It joins a spray arm to the pivot block that tilts it. Datum: the pivot axis; x across the arm, y along the axis, z along the arm.

- Pivot block: flat top at z 11, from x -11 to 11. M3 threads at x 7, y -2 and 32, accept 5 mm of screw. 4 mm dowels at x 7.5, y 4 and 17, stand 5 mm out.
- Arm: its foot is 8 mm thick, from y -10 to -2 and x 12 to 25, and ends at z 37. It needs two M3 threads at x 17.5, z 22 and 32, for 7.3 mm of screw.
- Two nylon bushes, 8.0 mm outside and 16 mm long, at x 20, y 21.5 and 32, guide tubes parallel to z.
- Load at the nozzle, z 137, if the arm catches on something: 17 N along x, or 60 N along y.
- The arm must go back to the same place after service.
- 100 a year; damp air.

The arm stands outside the pivot block, so the bracket is a wedge that climbs from the block's top out to x 25. It is 47 mm long, enough for both tubes beside the arm.

A rebate 13 mm wide and 8 mm deep takes the arm's foot flush and keeps it from turning on its two screws. Sockets of 4.03 mm slip over the dowels, so the bracket returns to its place.

The M3 screws sit in counterbores at z 22 and can be reached from above. With 17 N at the nozzle, the bracket tips about the block's edge, 4 mm from the screws: 17 × 126 / 4 = 535 N. Along y it is less. One tightened M3 screw holds well above that.

The tube holes are 7.9 mm for a light press. They leave only 1.05 mm of wall at the outside, which carries no load. The wedge is milled on end from 6061 and anodised.

The part in build123d (millimetres):

```python
"""Arm bracket."""

from typing import NamedTuple
from build123d import *

DOWEL_D, DOWEL_L, DOWEL_PRESS, DOWEL_PLAY, DOWEL_ROOM = 4, 10, 0.02, 0.03, 0.8  # ISO 2338
LEAD = 0.4  # lead-in of seats
PIVOT_W = 22
WEDGE_Y, WEDGE_TOE, WEDGE_LIP, WEDGE_HEEL, WEDGE_TOP = (-10, 37), -6, 13, 22, 37
WEDGE_SCREW_X, WEDGE_SCREW_Y, WEDGE_SCREW_SEAT = 7, (-2, 32), 22
WEDGE_DOWEL_X, WEDGE_DOWEL_Y, WEDGE_DOWEL_OUT = 7.5, (4, 17), 5
WEDGE_WAY_X = 20
WEDGE_WAY_Y = (21.5, 32)
WEDGE_WAY_D = 7.9
WEDGE_WAY_L = 22.5
ARM_IN = 15
ARM_OUT = 25
ARM_T = 8
REBATE_X, ARM_SCREW_X, ARM_SCREW_Z = 12, 17.5, (22, 32)
PITCH = {3: 0.5, 4: 0.7, 5: 0.8, 6: 1}
CLEAR = {3: 3.4, 4: 4.5}
DRILL_POINT = 0.3
Y = Vector(0, 1, 0)
Z = Vector(0, 0, 1)
DOWN = (Align.CENTER, Align.CENTER, Align.MAX)


class Bore(NamedTuple):
    at: tuple
    along: Vector
    d: float
    depth: float
    through: bool = True
    tap: int = 0
    tap_depth: float = 0
    ream: bool = False
    sink: tuple = ()  # diameter and depth of a counterbore


def clearance(m, at, along, depth, sink=0):
    return Bore(at, along, CLEAR[m], depth, sink=(2 * m, sink) if sink else ())


def blind(m, at, along, screw):
    """A blind thread for a screw that enters so far."""
    return Bore(at, along, m - PITCH[m], screw + 4 * PITCH[m], False, m, screw + 2 * PITCH[m])


def dowel_seat(at, along, out):
    """Holds a dowel that stands out so far."""
    return Bore(at, along, DOWEL_D - DOWEL_PRESS, DOWEL_L - out + DOWEL_ROOM, False, ream=True)


def dowel_socket(at, along, out):
    """Slips over that dowel."""
    return Bore(at, along, DOWEL_D + DOWEL_PLAY, out + DOWEL_ROOM, False, ream=True)


def seat(hole, lift=0):
    """The mouth of a hole, with z pointing out of it."""
    return Location(Plane(Vector(hole.at) - hole.along * lift, z_dir=-hole.along))


def drill(holes):
    """Cuts holes into the part that is being built."""
    for hole in holes:
        with Locations(seat(hole)):
            Cylinder(hole.d / 2, hole.depth, align=DOWN, mode=Mode.SUBTRACT)
            if hole.tap:
                Cylinder(hole.tap / 2, hole.tap_depth, align=DOWN, mode=Mode.SUBTRACT)
            if hole.sink:
                Cylinder(hole.sink[0] / 2, hole.sink[1], align=DOWN, mode=Mode.SUBTRACT)
            if hole.ream:
                Cone(hole.d / 2, hole.d / 2 + LEAD, LEAD, align=DOWN, mode=Mode.SUBTRACT)
            if not hole.through:
                with Locations((0, 0, -hole.depth)):
                    Cone(0, hole.d / 2, DRILL_POINT * hole.d, align=DOWN, mode=Mode.SUBTRACT)


def front(y):
    """The plane at y, seen from the front: its x and y are x and z, and it faces -y."""
    return Plane.XZ.offset(-y)


PIVOT_DOWEL_HOLES = [dowel_seat((WEDGE_DOWEL_X, y, PIVOT_W / 2), -Z, WEDGE_DOWEL_OUT) for y in WEDGE_DOWEL_Y]
WEDGE_HOLES = [clearance(3, (WEDGE_SCREW_X, y, WEDGE_TOP), -Z, WEDGE_TOP - PIVOT_W / 2, WEDGE_TOP - WEDGE_SCREW_SEAT) for y in WEDGE_SCREW_Y]
WEDGE_WAYS = [Bore((WEDGE_WAY_X, y, WEDGE_TOP), -Z, WEDGE_WAY_D, WEDGE_WAY_L) for y in WEDGE_WAY_Y]
WEDGE_ARM_HOLES = [blind(3, (ARM_SCREW_X, WEDGE_Y[0] + ARM_T, z), Y, 7.3) for z in ARM_SCREW_Z]
WEDGE_DOWEL_HOLES = [dowel_socket(hole.at, Z, WEDGE_DOWEL_OUT) for hole in PIVOT_DOWEL_HOLES]
WEDGE_CORNERS = ((WEDGE_TOE, PIVOT_W / 2), (PIVOT_W / 2, PIVOT_W / 2), (ARM_OUT, WEDGE_HEEL), (ARM_OUT, WEDGE_TOP), (ARM_IN, WEDGE_TOP), (WEDGE_TOE, WEDGE_LIP))


def wedge_outline():
    with BuildSketch(front(WEDGE_Y[0])) as outline:
        Polygon(*WEDGE_CORNERS, align=None)
    return outline.sketch


with BuildPart() as wedge:
    extrude(wedge_outline(), amount=WEDGE_Y[0] - WEDGE_Y[1])
    with Locations((REBATE_X, WEDGE_Y[0], 0)):  # rebate for the arm's foot
        Box(ARM_OUT - REBATE_X, ARM_T, WEDGE_TOP, align=Align.MIN, mode=Mode.SUBTRACT)
    drill(WEDGE_HOLES + WEDGE_WAYS + WEDGE_ARM_HOLES + WEDGE_DOWEL_HOLES)

result = wedge.part
```
